Two of these cover the ends of a motor's iron core, 1,600 a year, and keep a 230 V winding 2.5 mm away from it through air or along any surface. The core's end face is the datum. It has 27 teeth 6 mm wide, a 123 mm rim and slots from radius 42 to 59.5. Slot liners stand 2.5 mm out of it, and the wire must not rub on their ends.

Each tooth gets 60 turns of 0.56 mm wire between radius 42.4 and 58.3, wound under tension. Start and finish go to two 1 mm pins at radius 40.6, 3.3° to either side of the tooth. A circuit board rests 6.2 mm above the datum at one end. The core has a 2 mm hole and a 2 × 2.6 mm slot at radius 40.5, 93.3° to either side of one tooth, and a 77 mm metal collar rises inside at the end without the board; at the board's end the metal inside is 74 mm across. The winding runs at about 85 °C.

With 27 teeth and 54 pin holes this shape has to be moulded, and flame-retardant PBT with 30% glass suits a hot winding. The mould parts at the flat face on the core, and the posts have 1° of draft so that they release.

The plate is 2.5 mm thick, which gives the insulation distance and ends level with the liners. A rounded crown on each tooth, 0.5 mm high, lifts the wire over their ends. A post at the root and a flange 5.4 mm wide at radius 58.5 keep the turns on the tooth. Both are 3.7 mm high, so the board rests on them at 6.2 mm.

An inner collar 1 mm high deepens the seats of the pins: 2.6 mm in 0.96 mm holes, a press fit, with 0.9 mm of plastic left below. The two pegs are 1.9 mm. One shape serves both ends, so one mould is enough; the holes stay empty at the end without a board.

The part in CadQuery (millimetres):

```python
"""End insulator. Covers one end of the stack. Posts and flanges keep the end turns on the teeth; at the board's end the collar holds the coil pins."""

import cadquery as cq
from math import cos, radians, sin, tan

SLIP = 0.04
MOULDED_PLAY = 0.2
SLOTS = 27
SLOT_ANGLE = 360 / SLOTS
STATOR_OD = 123
TOOTH_W, SLOT_ROOT, SLOT_NECK, SLOT_OPENING, SLOT_R = 6, 42, 59.5, 2.2, 0.5
PEG_R = 40.5
PEG_TEETH = (-7, 7)
PEG_D = 1.9
PEG_L = 2
CREEPAGE = 2.5              # basic insulation at 230 V: the least way from winding to earth, through air or along a surface
INSULATOR_T, INSULATOR_ID, INSULATOR_OD = CREEPAGE, 78, 122
CROWN = 0.5                 # a rounded ridge on each tooth lifts the wire over the liner's end
COLLAR_R, COLLAR_H = 41.9, 1
POST_H, POST_SIZE, FLANGE_SIZE = 3.7, (2.4, 2), (1.6, 5.4)              # radial, across
DRAFT = 1
COIL_TO = 58.3
PIN_D = 1
PIN_R = 40.6
PIN_DEPTH = 2.6
PIN_ANGLES = (-SLOT_ANGLE / 4, SLOT_ANGLE / 4)            # start and finish of each coil, from its tooth


def polar(r, angle):
    return r * cos(radians(angle)), r * sin(radians(angle))


PEG_SPOTS = [polar(PEG_R, k * SLOT_ANGLE) for k in PEG_TEETH]


def slot_corners():
    """One side of a slot that lies along +x: root, neck of the tooth, opening, and a point beyond the rim."""
    half = radians(SLOT_ANGLE / 2)
    root, neck = ((x, x * tan(half) - TOOTH_W / 2 / cos(half)) for x in (SLOT_ROOT, SLOT_NECK))
    return [root, neck, (SLOT_NECK, SLOT_OPENING / 2), (STATOR_OD / 2 + 0.6, SLOT_OPENING / 2)]


def slot(height):
    side = slot_corners()
    return (
        cq.Workplane("XY")
        .polyline([(x, -y) for x, y in side] + side[::-1])
        .close()
        .extrude(height)
        .edges("|Z")
        .filter(lambda e: abs(e.Center().y) > SLOT_OPENING / 2 + 0.01)
        .fillet(SLOT_R)
    )


def around(body, start=0):
    """One copy of the body for each tooth."""
    shape = body.val()
    return (
        cq.Workplane("XY")
        .polarArray(0, start, 360, SLOTS)
        .eachpoint(lambda loc: shape.moved(loc))
    )


def toothed_ring(inner_d, outer_d, height):
    ring = cq.Workplane("XY").circle(outer_d / 2).circle(inner_d / 2).extrude(height)
    return ring.cut(around(slot(height), SLOT_ANGLE / 2))


flange_x = COIL_TO + MOULDED_PLAY

collar = (
    cq.Workplane("XY", origin=(0, 0, INSULATOR_T))
    .circle(COLLAR_R)
    .circle(INSULATOR_ID / 2)
    .extrude(COLLAR_H)
)

# what stands on one tooth: crown, flange and post
crown = (
    cq.Workplane("YZ", origin=(PIN_R, 0, INSULATOR_T / 2 + CROWN))
    .rect(TOOTH_W - MOULDED_PLAY, INSULATOR_T)
    .extrude(flange_x + FLANGE_SIZE[0] / 2 - PIN_R)
    .edges("|X")
    .fillet(CROWN + MOULDED_PLAY)
)
posts = (
    cq.Workplane("XY", origin=(0, 0, INSULATOR_T))
    .moveTo(flange_x + FLANGE_SIZE[0] / 2, 0)
    .rect(*FLANGE_SIZE)
    .moveTo(INSULATOR_ID / 4 + COLLAR_R / 2, 0)
    .rect(*POST_SIZE)
    .extrude(POST_H, taper=DRAFT)
)
tooth = crown.union(posts)

pin_holes = (
    cq.Workplane("XY", origin=(0, 0, INSULATOR_T + COLLAR_H))
    .pushPoints([polar(PIN_R, k * SLOT_ANGLE + a) for k in range(SLOTS) for a in PIN_ANGLES])
    .circle((PIN_D - SLIP) / 2)
    .extrude(-PIN_DEPTH)
)

pegs = (
    cq.Workplane("XY")
    .pushPoints(PEG_SPOTS)
    .circle(PEG_D / 2)
    .extrude(-PEG_L)
    .faces("<Z")
    .edges()
    .chamfer(0.3)
)

result = (
    toothed_ring(INSULATOR_ID, INSULATOR_OD, INSULATOR_T)
    .union(collar)
    .union(around(tooth))
    .cut(pin_holes)
    .union(pegs)
)
```
